The outer bearing of a cart wheel must be kept clean and full of grease, on floors with dust, oil and puddles. The cap for it closes a 110 mm bore in the turning wheel; measured inward from the face around that bore, the fixed axle's end lies 11 mm deep and its 80 mm locknut 12 mm deep. Grease is topped up on site through a bought M30 x 1.5 screw plug with a 16 mm thread, and we fit 240 caps a year.

The cap turns with the wheel while axle and nut stand still, so it must hold by itself and touch neither. It is turned from S355 bar, spigot first.

A spigot 10 mm long is pressed into the bore with about 0.09 mm of interference. That seals and holds without screws. Its end stops 1 mm short of the axle's, and its 96 mm inside clears the 80 mm nut anyway. A 116 mm collar rests on the wheel's face and sets the depth.

The crown is 18 mm high and hollowed by 4 mm, which leaves 14 mm of steel for the M30 x 1.5 thread. The plug's end then stays 13 mm away from the axle. Grease goes in at the centre, in front of the axle's end, and reaches the bearing round the nut, so the cap stays in place for it. A 4 mm chamfer takes the sharp edge off the rim.

CAD program (CadQuery, mm):

```python
"""Hub cap."""

import cadquery as cq

PRESS = 0.06  # the spigot's interference, on the diameter, is 1.5 times this
BEARING_D = 110
CAP_D, CAP_H, CAP_SPIGOT = 116, 18, 10
CAP_PLUG = 30


def section(points, z0=0):
    """Half section (radius, z) of a turned piece; z0 is the station of its origin."""
    return cq.Workplane("XZ").polyline([(r, z - z0) for r, z in points]).close()


CUP_SEAT_R = BEARING_D / 2 - 0.025
CAP_R, CAP_ROOM, CAP_ROOM_Z = CUP_SEAT_R + 0.75 * PRESS, 96, 4
CAP_SKIN = [(CAP_R - 0.6, -CAP_SPIGOT), (CAP_R, 1.5 - CAP_SPIGOT), (CAP_R, 0), (CAP_D / 2, 0), (CAP_D / 2, CAP_H - 4), (CAP_D / 2 - 4, CAP_H)]

result = section(
    CAP_SKIN + [(CAP_PLUG / 2, CAP_H), (CAP_PLUG / 2, CAP_ROOM_Z), (CAP_ROOM / 2, CAP_ROOM_Z), (CAP_ROOM / 2, -CAP_SPIGOT)]
).revolve(360, (0, 0, 0), (0, 1, 0))
```
